The chin hangs under a mini quadcopter's nose and carries two cameras and the battery's plug. Datum: centre line x = 0, ground z = 0, y aft.

- Body underside: z 13.6, floor 1.1 thick. Screws 1.4 x 5 from above at (±11.9, -21.4); holes of 1.5 mm at (±10.2, -29.5).
- Front camera: 17.5 wide, tilts by hand about y -33.5, z 9. Its side bores are 2.75 mm and end at x ±5.95; it is split through their axis, and its two halves are glued together round the chin's axles. O-rings of 1.5 x 0.8 in the bores give friction. At the upper end of its travel, two tabs at x ±6 come down to z 5.62 and reach aft to y -24.2.
- Downward camera at (0, -19.7): block 6.5 square, lens 5.4.
- Battery plug: 7.2 x 3.6, 5 long, centre x -8.2, z 9, mating face at y -14.5. A flange from y -16.8 to -15.8 stands out 1.2 above and below it, and keeps it from following the battery out. A blade under the body, x -11.8 to -4.6 and y -15.65 to -14.6, comes down to z 11.1 and closes the plug's seat from above. The plug must float by 0.3 and take 30 N forward.
- The battery's flat front stops at y -14.5.

One per craft, 200,000 a year.

One ABS moulding holds all three neighbours, so their positions don't depend on a stack of pieces. It is a tub 28.8 mm wide from y -25.5 to -14.5, with 1.1 mm walls and its open side up against the body.

Two cheeks reach forward, with inner faces 18.1 mm apart for the 17.5 mm camera. Each has a stub axle of 2.6 mm that steps down to 1.5 mm for the O-ring. In the 2.75 mm bore the cord is squeezed from 0.8 to 0.625 mm, which holds the camera at any angle. A peg on each cheek enters the body's hole, so the long cheeks can't splay. The front wall is cut down to a sill at z 5.6, where the tabs land.

The plug sits in a notch 0.3 mm larger on each side. Behind it, a wall with a gusset takes the 30 N and passes it to the side wall, a screw boss and the floor. The downward camera rests on a ring over a 4.6 mm window, and four lugs keep its block square. The front and rear lugs are 1.2 mm thick, the two at the sides 0.9 mm. At 1.2 mm the lug beside the plug would reach out to x -4.5, and let the plug move only 0.09 mm toward the centre line instead of 0.3 mm. At 0.9 mm it ends at x -4.2, 0.39 mm from the plug, so the notch alone limits the float.

CAD program (build123d, mm):

```python
"""Chin."""

import math
from build123d import *

WALL = 1.0
RIB = 1.1  # ribs, and the walls of the tub
DRAFT, LEAST_DRAFT = 1.0, 0.6
PLAY = 0.1
SIDES = (1, -1)  # left, right
ON_BASE = (Align.CENTER, Align.CENTER, Align.MIN)
PILOT_D = 1.1
SHORT_SCREW_L = 5
UNDERSIDE_Z = 13.6
BELLY_W = 28.8
BELLY_ROUND = 2.4
CHIN_ROUND = 2.6
BELLY_Z = 3.7
CHIN_FRONT, CHIN_REAR = -25.5, -14.5
TILT_Y = -33.5
TILT_Z = 9
CHEEK_X, CHEEK_T, CHEEK_R, CHEEK_Y, CHEEK_Z = 9.05, 2.45, 5.0, -30.6, 7.5
CHEEK_PEG, PEG_D = (10.2, -29.5), 1.4
AXLE_D = 2.6
AXLE_STEP_X = 7.0
AXLE_END_X = 6.05
RING_BORE = 1.5
CHIN_SCREW, SILL_Z = (11.9, -21.4), 5.6
DOWN_Y, DOWN_WINDOW_D, DOWN_SEAT_Z, DOWN_VENT = -19.7, 4.6, 7.0, (3.9, 2.8)
LENS_D = 5.4
SENSOR_W = 6.5
POCKET_W = SENSOR_W + 0.06
POCKET_T = 1.2
SIDE_LUG_T = 0.9  # thinner than the other two lugs, so that the battery plug can float
GUARD = (25, 13, 0.8)  # the battery's protection board; its top sets the plug's height
GUARD_Z = 6.4
GUARD_TOP = GUARD_Z + GUARD[2]
POWER_W = 7.2
POWER_H = 3.6
POWER_X, POWER_Z, POWER_FLOAT = -8.2, GUARD_TOP + POWER_H / 2, 0.3
POWER_PLUG_L = 5


def tan(angle):
    return math.tan(math.radians(angle))


def polar(r, angle):
    return r * math.cos(math.radians(angle)), r * math.sin(math.radians(angle))


def block(x0, x1, y0, y1, z0, z1):
    return Solid.make_box(abs(x1 - x0), abs(y1 - y0), abs(z1 - z0), Plane((min(x0, x1), min(y0, y1), min(z0, z1))))


def pilot(depth):
    """The hole for a thread-forming screw, from its mouth at z = 0 along +z."""
    taper = depth / 2 * tan(LEAST_DRAFT)
    return Solid.make_cone(PILOT_D / 2 + taper, PILOT_D / 2 - taper, depth)


def both(shape):
    """The shape and its mirror image on the other side of the craft."""
    return [shape, shape.mirror(Plane.YZ)]


def belly(square, round_end, radius, top, inset=0.0):
    """A tub of the belly's section, square at one end, with corners of that radius at the other."""
    way = math.copysign(1, round_end - square)
    with BuildPart() as tub:
        with BuildSketch(Plane.XY.offset(UNDERSIDE_Z)) as outline:
            with Locations((0, (square + round_end) / 2)):
                Rectangle(BELLY_W - 2 * inset, abs(round_end - square) - 2 * inset)
            fillet(outline.vertices().group_by(Axis.Y)[-1 if way > 0 else 0], radius + 0.2 - inset)
        extrude(amount=BELLY_Z + inset - UNDERSIDE_Z, taper=DRAFT)
        fillet([e for e in tub.edges().group_by(Axis.Z)[0] if abs(e.center().Y - square) > 2], BELLY_ROUND - inset)
        if top < UNDERSIDE_Z:
            split(bisect_by=Plane.XY.offset(top), keep=Keep.BOTTOM)
    return tub.part


def chin_tub(inset=0.0):
    return belly(CHIN_REAR, CHIN_FRONT, CHIN_ROUND, UNDERSIDE_Z, inset)


def cheek():
    with BuildPart() as part:
        with BuildSketch(Plane.YZ.offset(CHEEK_X - 1)):
            with Locations((CHEEK_Y, CHEEK_Z)):
                Circle(CHEEK_R)
            with BuildLine():
                start = Vector(CHEEK_Y, CHEEK_Z) + Vector(polar(CHEEK_R, 165))
                end = Vector(CHEEK_Y, CHEEK_Z) + Vector(polar(CHEEK_R, -2))
                top = UNDERSIDE_Z + 3
                Polyline(start, end, (end.X + (top - end.Y) * tan(2), top), (start.X + (top - start.Y) * tan(15), top), close=True)
            make_face()
        extrude(amount=CHEEK_T + 2)
        split(bisect_by=Plane((CHEEK_X + CHEEK_T, 0, UNDERSIDE_Z), z_dir=(-1, 0, tan(LEAST_DRAFT))))
        for way in SIDES:
            split(bisect_by=Plane((CHEEK_X, 0, TILT_Z), z_dir=(1, 0, way * tan(LEAST_DRAFT))))
        outer = part.faces().sort_by(Axis.X)[-1]
        fillet([e for e in outer.edges() if e.center().Z < top - 0.1], 1.8)
        split(bisect_by=Plane.XY.offset(UNDERSIDE_Z), keep=Keep.BOTTOM)
        add(block(CHEEK_X + 0.1, CHEEK_X + 1.4, CHEEK_Y + CHEEK_R - 1, CHIN_FRONT + 2, CHEEK_Z - 1.5, UNDERSIDE_Z))
        # Stub axle for the camera, stepped down for its friction ring
        with BuildSketch(Plane((0, TILT_Y, TILT_Z))):
            Polygon((AXLE_END_X, 0), (CHEEK_X + 0.5, 0), (CHEEK_X + 0.5, AXLE_D / 2), (AXLE_STEP_X, AXLE_D / 2), (AXLE_STEP_X, RING_BORE / 2),
                    (AXLE_END_X + 0.2, RING_BORE / 2), (AXLE_END_X, RING_BORE / 2 - 0.2), align=None)
        revolve(axis=Axis((0, TILT_Y, TILT_Z), (1, 0, 0)))
        # A peg ties the cheek to the body and locates the chin
        with Locations((*CHEEK_PEG, UNDERSIDE_Z)):
            Cylinder(PEG_D / 2, RIB, align=ON_BASE)
        chamfer(part.edges().group_by(Axis.Z)[-1], 0.3)
    return part.part


def notch(x, y, z, width):
    """A drafted notch, open at the top, in a wall that stands across the craft at y."""
    with BuildPart() as part:
        with BuildSketch(Plane.XZ.offset(-y)):
            with Locations((x, z)):
                Trapezoid(width, 10, 90 + LEAST_DRAFT, align=(Align.CENTER, Align.MIN))
        extrude(amount=1.6, both=True)
    return part.part


def chin_notches():
    """The opening toward the camera, on whose sill the camera's tabs lie, and the seat in which the battery plug floats."""
    return [notch(0, CHIN_FRONT, SILL_Z, 2 * CHEEK_X + 0.1), notch(POWER_X, CHIN_REAR + 0.1, POWER_Z - POWER_H / 2 - POWER_FLOAT, POWER_W + 2 * POWER_FLOAT)]


def plug_backing():
    """A wall behind the battery plug takes the push of mating. It runs from the screw boss to the camera's pocket, and has a gusset."""
    face, floor, top = CHIN_REAR - POWER_PLUG_L - 0.03, BELLY_Z + RIB / 2, POWER_Z + POWER_H / 2
    with BuildPart() as backing:
        with BuildSketch(Plane.XY.offset(top)):
            with Locations((-POCKET_W / 2 - POCKET_T / 2, face)):
                Rectangle(BELLY_W / 2 - RIB / 2 - POCKET_W / 2 - POCKET_T / 2, RIB + 0.2, align=(Align.MAX, Align.MAX))
        extrude(amount=floor - top, taper=-LEAST_DRAFT)
        for z, length, width in ((floor, 2.8, RIB + 0.15), (top, 0.6, RIB)):
            with BuildSketch(Plane.XY.offset(z)):
                with Locations((POWER_X - 0.3, face - 1)):
                    Rectangle(width, length, align=(Align.CENTER, Align.MAX))
        loft()
    return Pos(0, -(top - floor) * tan(LEAST_DRAFT) / 2, 0) * backing.part


def sensor_lugs():
    """Four lugs clock the downward camera's square block, and leave the vents free."""
    with BuildPart() as lugs:
        with BuildSketch(Plane((0, DOWN_Y, DOWN_SEAT_Z + 1.4))):
            for start, length, thick in ((0, 2 * DOWN_VENT[1] - 1.6, SIDE_LUG_T), (90, 2 * DOWN_VENT[0] - 1.8, POCKET_T)):
                with PolarLocations(POCKET_W / 2 + 0.015, 2, start):
                    Rectangle(thick, length, align=(Align.MIN, Align.CENTER))
        extrude(amount=BELLY_Z + RIB / 2 - DOWN_SEAT_Z - 1.4, taper=-LEAST_DRAFT)
        chamfer([e for e in lugs.edges().group_by(Axis.Z)[-1] if (e.center() - Vector(0, DOWN_Y, e.center().Z)).length < POCKET_W / 2 + PLAY], 0.3)
    return lugs.part


def chin_boss():
    with BuildPart() as boss:
        with BuildSketch(Plane.XY.offset(BELLY_Z)):
            with Locations((CHIN_SCREW[0] + 2, CHIN_SCREW[1])):
                SlotCenterToCenter(4, 3.2)
        extrude(amount=UNDERSIDE_Z - BELLY_Z, taper=LEAST_DRAFT)
        add(chin_tub(RIB / 2), mode=Mode.INTERSECT)
    return boss.part


with BuildPart() as chin:
    add(chin_tub())
    add(both(cheek()))
    add(chin_tub(RIB), mode=Mode.SUBTRACT)
    add(chin_notches(), mode=Mode.SUBTRACT)
    # Screw bosses, the battery plug's backing and the seat of the downward camera
    add([*both(chin_boss()), plug_backing(), sensor_lugs()])
    with Locations(*[Location((s * CHIN_SCREW[0], CHIN_SCREW[1], UNDERSIDE_Z), (180, 0, 0)) for s in SIDES]):
        add(pilot(SHORT_SCREW_L - RIB + 0.6), mode=Mode.SUBTRACT)
    with Locations((0, DOWN_Y, BELLY_Z)):
        Cone(LENS_D / 2 + 1.2, LENS_D / 2 + 1.1, DOWN_SEAT_Z - BELLY_Z, align=ON_BASE)
        # Window of the downward camera and four vents
        Cylinder(DOWN_WINDOW_D / 2, WALL, align=ON_BASE, mode=Mode.SUBTRACT)
        with Locations((0, 0, 0.8)):
            Cylinder(LENS_D / 2 + PLAY, DOWN_SEAT_Z - BELLY_Z, align=ON_BASE, mode=Mode.SUBTRACT)
        with GridLocations(2 * DOWN_VENT[0], 2 * DOWN_VENT[1], 2, 2):
            Cylinder(0.55, RIB + 0.5, align=ON_BASE, mode=Mode.SUBTRACT)

result = chin.part
```
